A toy robot's face glows red through two slanted cheek openings, lit by one 3 mm lamp in the head. Design what fills the openings.

Datum: mid-plane, and the height of the openings' lowest edge; depth is ahead of the joint between face and back of the head.

- Right opening, (out, up) in mm: (4.6, 0), (4.4, 4.8), (7.4, 9.4), (10.4, 10.8), (10, 7.2), (7, 0). The left one mirrors it.
- Outer surface there: two flat facets through (out, up, depth) (3.6, 11.2, 12), (2.6, 1.2, 10.4), (11.4, 9.2, 4.6) and (6.4, −5.4, 4.6), meeting between the second and third point. The opening's top corner reaches over the line from the first to the third point, onto a facet that runs on to (11.2, 17.2, 5.6). The wall is 1.6 thick.
- Side wall of the face: the openings are cut from 2 deep forward. At that depth the wall's inside runs through (out, up) (7.2, 0), (9.6, 7.2) and (10.3, 9.2), then straight up; toward the joint it widens.
- Lamp: on the mid-plane, 6.2 up, its tip 2.2 deep.
- It goes in from behind, and a child must not be able to pull it out from the front.
- The cheeks should look like a grille.
- 100,000 a year.

Both cheeks share one lamp, so I make them one piece. A bridge 1.2 mm thick runs behind the face wall from cheek to cheek. It saves handling two tiny lenses, and because it lies behind the wall the lens cannot be drawn out forward.

From this bridge a plug fills each opening with 0.2 mm of gap round it. Its outer face follows the facets and lies 0.2 mm below the surface. Three upright ribs on each cheek, 0.8 mm wide at the root and 0.6 to 0.7 mm where they show, stand 0.5 mm above that face and give the look of a grille.

The material is polycarbonate, coloured red: it passes the light and stays tough at these thin sections. The plugs and bridge all face the same way, so a plain two-part mould makes it. Cement on the bridge holds it against the wall.

With 0.2 mm of gap all round, the lens would not pass straight in: 7.2 mm up, the outer corner of each plug would be 9.8 mm out, and the side wall just behind the opening leaves 9.6 mm. So each plug is cut back by 0.3 mm at that corner, parallel to the side wall and over its whole depth. It passes the wall with 0.1 mm to spare, and its gap in the opening is about 0.5 mm there.

CAD program (CadQuery, mm):

```python
"""Face lens. x is measured from the mid-plane, y backward, z up; the openings' lowest edge is at z = 51.8, the joint between face and back of the head at y = -228."""

import math
from functools import cache
from itertools import combinations
import cadquery as cq

WALL = 1.6
DRAFT = 0.8
HEAD_SPLIT = -228
HEAD_RING = [(4, 80), (9.5, 77.5), (12.3, 70), (12.3, 60.5), (7.2, 45.4)]  # (x, z) where face and skull meet
FACE = [(3.5, -234.5, 78.4), (8.4, -233, 76), (11.2, -233.6, 69), (11.4, -232.6, 61), (3.6, -240, 63), (2.6, -238.4, 53), (6.4, -232.6, 46.4)]
CHEEK, CHEEK_RIBS = [(4.6, 51.8), (4.4, 56.6), (7.4, 61.2), (10.4, 62.6), (10, 59), (7, 51.8)], (6, 7.4, 8.8)


def whole(half):
    """A half outline and its mirror image."""
    return [*half, *[(-u, v) for u, v in reversed(half) if u]]


def twin(points):
    return [*points, *[(-x, y, z) for x, y, z in points if x]]


def inset(outline, by):
    points = [complex(*p) for p in outline]
    turn = 1j * math.copysign(1, sum((a.conjugate() * b).imag for a, b in zip(points, points[1:] + points[:1])))
    normals = [turn * (b - a) / abs(b - a) for a, b in zip(points, points[1:] + points[:1])]
    moved = [p + by * (m + n) / (1 + (m.conjugate() * n).real) for p, m, n in zip(points, normals[-1:] + normals, normals)]
    return [(p.real, p.imag) for p in moved]


@cache
def facets():
    """A point and the outward normal of each facet of the head with these corners."""
    points = [cq.Vector(*p) for p in twin([(x, HEAD_SPLIT, z) for x, z in HEAD_RING] + FACE)]
    planes = []
    for a, b, c in combinations(points, 3):
        normal = (b - a).cross(c - a)
        if normal.Length > 1e-6:
            normal = normal.normalized()
            for n in (normal, normal * -1):
                if all(n.dot(p - a) < 1e-7 for p in points) and all(n.dot(m) < 1 - 1e-10 for _, m in planes):
                    planes.append((a, n))
    return planes


def face_body(depth):
    """The faceted face, its facets set back by depth, open toward the back of the head."""
    body = cq.Workplane("XY").box(40, 40, 60).translate((0, HEAD_SPLIT + 1 - 20, 62))
    for point, normal in facets():
        if normal.y < 0.9999:
            outside = cq.Workplane(cq.Plane(origin=point - normal * depth, normal=normal)).rect(200, 200).extrude(100)
            body = body.cut(outside)
    return body


root, tip, flange = -230.4, -250, whole([(7.4, 51), (10.6, 58.8), (11, 63.2)])
base = cq.Workplane("XZ", origin=(0, root, 0))

outline = inset(CHEEK, 0.2)
outline[4:5] = [(9.95, 60.35), (8.2, 55.2)]  # the outer corner, cut back parallel to the side wall, which the plug has to pass
plug = base.polyline(outline).close().extrude(root - tip, taper=DRAFT)
ribs = base.pushPoints([(x, 57) for x in CHEEK_RIBS]).rect(0.8, 14).extrude(root - tip, taper=DRAFT)
cheek = plug.intersect(face_body(0.2)).union(plug.intersect(face_body(-0.3)).intersect(ribs))

lens = (
    base.polyline(flange).close().extrude(root - tip, taper=DRAFT)
    .intersect(face_body(WALL))
    .union(cheek)
    .union(cheek.mirror("YZ"))
    .cut(face_body(WALL + 1.2))
)

result = lens
```
